Design the bottom roller on which a tracked mower rests. It turns on a fixed 20 mm axle, whose supports stand 100 mm inboard and 60 mm outboard of the track's middle, the datum. The track's inner surface runs 52 mm below the axle. Guide horns on it stand 27 mm high and reach 28 mm to either side of the datum. Neighbouring axles are 125 mm away. Use 6204 bearings, 20 × 47 × 14, and lip seals, 28 × 47 × 7, which the undercarriage shares. Outside the bearings the axle has a 28 mm shoulder inboard and a 28 mm collar outboard: the seals run on these, and they hold the bearings' inner rings sideways. One roller may carry 3 kN, with 1 kN sideways from the horns on a steep bank, at up to 360 rpm. Mud, grit and water surround it all its life. The yearly need is 1,500.

Horns up the middle mean two treads with a groove between them. The treads are 104 mm in diameter and 25 mm wide, from 30 to 55 mm either side of the middle. That leaves 2 mm beside each horn, and the 46 mm waist leaves 2 mm above them. The side force from the horns goes straight into the tread's flank. Each bearing sits inside its tread, almost under the load, so the waist carries little bending and a 7 mm wall is enough. Bearing and seal share one 47 mm seat, bored 0.02 mm under size for a press fit, with a shoulder 34 mm from the middle. The 32 mm bore clears the axle. I turn it from C45 bar, which wears better than plain structural steel. Both ends are alike, so it cannot be fitted the wrong way round.

CAD program (build123d, mm):

```python
"""Roller."""

from build123d import *

ROLLER_R = 52
WHEEL_W, WAIST_W, WAIST_D, WHEEL_BORE = 110, 60, 46, 32
WHEEL_BEARING = (20, 47, 14)
WHEEL_SEAL = (28, 47, 7)  # DIN 3760 AS, outside each bearing
PRESS = 0.02


def turned(profile, plane=Plane.XY, mode=Mode.ADD):
    """Revolves (radius, height) points about the plane's z."""
    with BuildSketch(Plane(plane.origin, plane.x_dir, -plane.y_dir)) as s:
        Polygon(*profile, align=None)
    revolve(s.sketch, Axis(plane.origin, plane.z_dir), mode=mode)


BEARING_FACE = WHEEL_W / 2 - WHEEL_SEAL[2]
WHEEL_SHOULDER = BEARING_FACE - WHEEL_BEARING[2]


def waist_d(r):
    return max(WAIST_D, 2 * r - 100)


def wheel_profile(r):
    """Two treads either side of the track's horns, with a seat for a bearing and a lip seal in each."""
    waist, seat, half = waist_d(r) / 2, (WHEEL_BEARING[1] - PRESS) / 2, WHEEL_W / 2
    end = [(waist, WAIST_W / 2), (r, WAIST_W / 2), (r, half - 2), (r - 2, half), (seat + 0.8, half), (seat, half - 0.8), (seat, WHEEL_SHOULDER), (WHEEL_BORE / 2, WHEEL_SHOULDER)]
    return end + [(u, -z) for u, z in end[::-1]]


with BuildPart() as p:
    turned(wheel_profile(ROLLER_R))

result = p.part
```
